Background: a 5.4 kg robot battery lies on a tray, against a fixed stop. This part secures its rear end and is removed at each battery change, by someone who can reach in only from behind.

Datum: middle of the battery's rear end, on the tray floor; y to the rear, z up (mm).
- Battery: 122 wide, 140 high; its length varies by 1.5. Plugs leave its end at x 37 to 55 and x -48 to -34, z 100 to 110.
- Support: level ledges at z 42, from x ±71 outward, y -6 to 80.
- Lugs: at x ±90, 20 wide, up to z 65, rear faces at y 86, M5 nuts at z 57.
- A foam pad, 100 × 20 × 6, must press on the end at z 59, squeezed to 4.
- Load: 265 N to the rear (5 g); the end must not lift.
- Room: 10 above the battery, 100 behind it.
- 2,400 a year, indoors.

Both screws have to face the rear, so the strap ends in an upright flange, 200 mm wide, that lies on the lugs. Its slots are 8 × 5.8 mm, which forgives the spacing of the nuts.

It is 2 mm S235, laser-cut and bent, then tumbled because hands hold it, and zinc-plated against rust. The base rests on the ledges between the lugs. Two prongs reach 22 mm along the battery's sides with 1 mm of play. A leg rises behind the battery and carries the foam, which takes up the scatter in length.

The leg is 104 mm wide where the pad sits. Above the pad it narrows to 50 mm, which leaves both plugs free. It ends in a lip that reaches 30 mm over the battery, 1 mm above it. The flange's ends are stressed most, 10.5 mm out from the base to each screw: 132 × 10.5 / 10.7 = 130 MPa.

CAD program (FreeCAD, mm):

```python
"""Battery strap. Lies on the tray's rear wings (the brief's ledges), between their lugs. Two screws from the rear press its pad on the battery's end.
Drawn in its place in the robot: the brief's datum is at (0, 122, 39) here, with the same axes."""

import FreeCAD as App
import Part
from FreeCAD import Vector

SIDES = (1, -1)  # right, left
REAR = Vector(0, 1, 0)
FAR = 400  # beyond the outline on every side
WALL = 3  # of all mouldings
SEAM = 0.5
SKIRT_Z = 33
STEEL_T, BEND_R, RELIEF = 3, 3, 4
TRAY_Z = SKIRT_Z + WALL
FLOOR_Z = TRAY_Z + STEEL_T
WING_Y = (116, 202)
CASTER_H = 78
BATTERY_SIZE, BATTERY_PLAY = (122, 244, 140), 1  # its play under the lips and between the prongs
BATTERY_END, BATTERY_TOP = BATTERY_SIZE[1] / 2, FLOOR_Z + BATTERY_SIZE[2]
STRAP_W, STRAP_T, STRAP_LIP, STRAP_PRONG, STRAP_SLOT = 50, 2, 30, 22, (8, 5.8)  # lip and prongs reach so far past the battery's end
LUG_X, LUG_Y, LUG_Z, LUG_SIZE = 90, WING_Y[1] + STEEL_T + BEND_R, 96, (20, 26)  # on the rear wings, for the strap's screws; wide, high
PAD_SIZE, PAD_T, PAD_Z, PAD_RIM = (100, 20, 6), 4, 98, 2  # free; squeezed; its middle; the strap's rim round it


def block(xs, ys, zs):
    (x0, x1), (y0, y1), (z0, z1) = sorted(xs), sorted(ys), sorted(zs)
    return Part.makeBox(x1 - x0, y1 - y0, z1 - z0, Vector(x0, y0, z0))


def straight_edges(shape, axis):
    """The straight edges parallel to axis."""
    return [e for e in shape.Edges if isinstance(e.Curve, Part.Line) and abs(e.Curve.Direction.dot(axis)) > 0.999]


def strip(points, t, r, width):
    """A strip with square bends whose middle line runs through points (y, z), centred on x = 0; r: the inner radius."""
    points = [Vector(0, *p) for p in points]
    legs = [(b - a).normalize() for a, b in zip(points, points[1:])]
    sides = [Vector(1, 0, 0).cross(leg) * (t / 2) for leg in legs]
    offsets = [sides[0]] + [a + b for a, b in zip(sides, sides[1:])] + [sides[-1]]
    outline = [p + o for p, o in zip(points, offsets)] + [p - o for p, o in zip(points, offsets)][::-1]
    bent = Part.Face(Part.makePolygon(outline + outline[:1])).extrude(Vector(width, 0, 0))
    bent.translate(Vector(-width / 2, 0, 0))
    inward = [(b - a) * (t / 2) for a, b in zip(legs, legs[1:])]
    inner = [p + i for p, i in zip(points[1:-1], inward)]
    outer = [p - i for p, i in zip(points[1:-1], inward)]
    for radius, corners in ((r, inner), (r + t, outer)):
        edges = [e for e in straight_edges(bent, Vector(1, 0, 0))
                 if any((e.CenterOfMass - c).Length < 0.01 for c in corners)]
        bent = bent.makeFillet(radius, edges)
    return bent


def slot(x, y, z, length, height, depth):
    """A slot along x, centred on (x, z), from y toward the rear."""
    r = height / 2
    x0, x1 = x - length / 2 + r, x + length / 2 - r
    a, b = Vector(x0, y, z + r), Vector(x1, y, z + r)
    c, d = Vector(x1, y, z - r), Vector(x0, y, z - r)
    outline = [
        Part.LineSegment(a, b),
        Part.Arc(b, Vector(x1 + r, y, z), c),
        Part.LineSegment(c, d),
        Part.Arc(d, Vector(x0 - r, y, z), a),
    ]
    return Part.Face(Part.Wire([s.toShape() for s in outline])).extrude(REAR * depth)


middle, wide, top = STRAP_T / 2, 2 * (LUG_X - SEAM) - LUG_SIZE[0], CASTER_H + LUG_SIZE[1]
y, z, lip = BATTERY_END + PAD_T + middle, CASTER_H + STEEL_T + middle, BATTERY_TOP + BATTERY_PLAY + middle
throat, tip, shoulder = y + middle + RELIEF, BATTERY_END - STRAP_PRONG, PAD_Z + PAD_SIZE[1] / 2 + PAD_RIM

strap = strip([(tip, z), (LUG_Y + middle, z), (LUG_Y + middle, top)], STRAP_T, STRAP_T, wide)
gap = BATTERY_SIZE[0] / 2 + BATTERY_PLAY
strap = strap.cut(block((-gap, gap), (0, throat), (z - STRAP_T, z + STRAP_T)))
strap = strap.makeFillet(6, [e for e in straight_edges(strap, Vector(0, 0, 1)) if tip - 1 < e.CenterOfMass.y < throat + 1])

upright = strip([(BATTERY_END - STRAP_LIP, lip), (y, lip), (y, z), (throat, z)], STRAP_T, STRAP_T, PAD_SIZE[0] + 2 * PAD_RIM)
strap = strap.fuse(upright).removeSplitter()
strap = strap.cut([block((s * STRAP_W / 2, s * FAR), (0, throat), (shoulder, FAR)) for s in SIDES])  # room for the battery's plugs
strap = strap.makeFillet(4, [e for e in straight_edges(strap, REAR) if shoulder - 1 < e.CenterOfMass.z < shoulder + 1])

end = LUG_X + LUG_SIZE[0] / 2
plate = block((-end, end), (LUG_Y, LUG_Y + STRAP_T), (2 * LUG_Z - top, top))
plate = plate.makeFillet(4, straight_edges(plate, REAR))
plate = plate.cut([slot(s * LUG_X, LUG_Y, LUG_Z, *STRAP_SLOT, STRAP_T) for s in SIDES])
strap = strap.fuse(plate).removeSplitter()

result = strap
Part.show(result)
```
